- Level seat for the lidar in the front slot of a reception robot, and the visible floor of that slot.
- Lies on a folded steel lip whose level top is 111.5 mm above the ground. The lip's bends begin 351 mm ahead of the robot's middle and 232 mm to each side, with the corners cut by 39 mm at 45 degrees. At the sides the lip ends 61 ahead.
- Four posts under the lip take M4 screws from above: 338 ahead and 75 to each side; 108 ahead and 204 to each side.
- Lidar: 220 g, base 60 mm square, 315 ahead. Four M3 screws come from below on a 30 mm square, and the lead goes down through the middle.
- The slot's rear wall stands 220 ahead and, from 109 to each side, runs back at 45 degrees to the sides. Its lower edge is 118.5 mm up.
- Lip, posts, floor and lidar slide out forward together for service, once the screws that hold the posts from below are out. Nothing may catch a cleaning cloth.

A lidar that tilts by 0.1 degree is 17 mm off at 10 m, so its seat should be a flat plate and not a folded sheet. I take 4 mm aluminium, laser cut and left unbent. It is thick enough for full 9 mm countersinks, so the four M4 heads lie flush: a cloth passes over the front two, and the rear two slide in under the wall.

Its top comes to 115.5 mm, 3 mm under the wall's edge, and that gap lets it slide out with the lidar. The rear edge runs on 20 mm behind the wall, with two 45-degree edges that follow the wall's wings, so no one looks down into the base. In front the outline ends where the lip's bends begin, so the plate lies flat on the steel. That leaves a 4 mm step round the front and the sides, where a square top edge would catch a cloth. So this edge has a 1 mm round, milled after the laser cutting.

The lidar needs only a 14 mm hole for its lead and four clearance holes of 3.4 mm.

CAD program (build123d, mm):

```python
"""Slot floor. The lidar's level seat. x = 0 is the robot's middle, -x is ahead, and z = 0 is the ground."""

import math
from build123d import *

SIDES = (-1, 1)
SHEET, BEND = 1.5, 1.5  # sheet steel and its inner bend radius
CLEAR = {3: 3.4, 4: 4.5, 5: 5.5, 6: 6.6, 8: 9, 10: 11}  # clearance holes
LENGTH = 766
WIDTH = 528
REAR, FLANK = LENGTH / 2, WIDTH / 2
SLOT_END = -60
LIP_LOW, LIP_Z, LIP_INSET, LIP_CHAMFER, LIP_GAP = 71, 110, 28, 56, 2
SLOT_FLOOR_T, SINK = 4, 9
EDGE_R = 1  # lets a cloth pass over the step
SLOT_FLOOR_TOP = LIP_Z + SHEET + SLOT_FLOOR_T
SLOT_POSTS = [(x, s * y) for x, y in ((-338, 75), (-108, 204)) for s in SIDES]
WALL_X = -220
LIDAR_X = -315
LIDAR_SCREWS = 30


def grid(a, b, at=(0, 0)):
    """The corners of an a x b hole pattern; two holes if b is 0."""
    return [(at[0] + i * a / 2, at[1] + j * b / 2) for i in SIDES for j in (SIDES if b else (0,))]


def mirrored(half):
    """An outline that is symmetric about the x axis, from its half at -y."""
    return [*half, *((x, -y) for x, y in reversed(half))]


LIP_SLOPE = math.atan2(LIP_Z + SHEET - LIP_LOW, LIP_INSET)
LIP_SETBACK = (BEND + SHEET) * math.tan(LIP_SLOPE / 2)


def lip_edge(inset):
    """The near half of the lip's outline, from the slot's end to the nose."""
    x, y, cut = -REAR + LIP_GAP + inset, -FLANK + LIP_GAP + inset, LIP_CHAMFER - inset * (2 - math.sqrt(2))
    return [(SLOT_END - 1, y), (x + cut, y), (x, y + cut)]


edge = lip_edge(LIP_INSET + LIP_SETBACK)
run = edge[0][0] - WALL_X - 20
with BuildPart() as floor:
    with BuildSketch(Plane.XY.offset(LIP_Z + SHEET)):
        Polygon(*mirrored([(WALL_X + 20, edge[0][1] + run), *edge])[::-1], align=None)
        with Locations((LIDAR_X, 0)):
            Circle(7, mode=Mode.SUBTRACT)
            with Locations(*grid(LIDAR_SCREWS, LIDAR_SCREWS)):
                Circle(CLEAR[3] / 2, mode=Mode.SUBTRACT)
    extrude(amount=SLOT_FLOOR_T)
    rim = floor.edges().group_by(Axis.Z)[-1].filter_by(GeomType.LINE)
    fillet([*rim.filter_by(Axis.X), *rim.sort_by(Axis.X)[:3]], EDGE_R)  # the sides; the front and its cut corners
    with Locations(*[(x, y, SLOT_FLOOR_TOP) for x, y in SLOT_POSTS]):
        CounterSinkHole(CLEAR[4] / 2, SINK / 2, counter_sink_angle=90)

result = floor.part
```
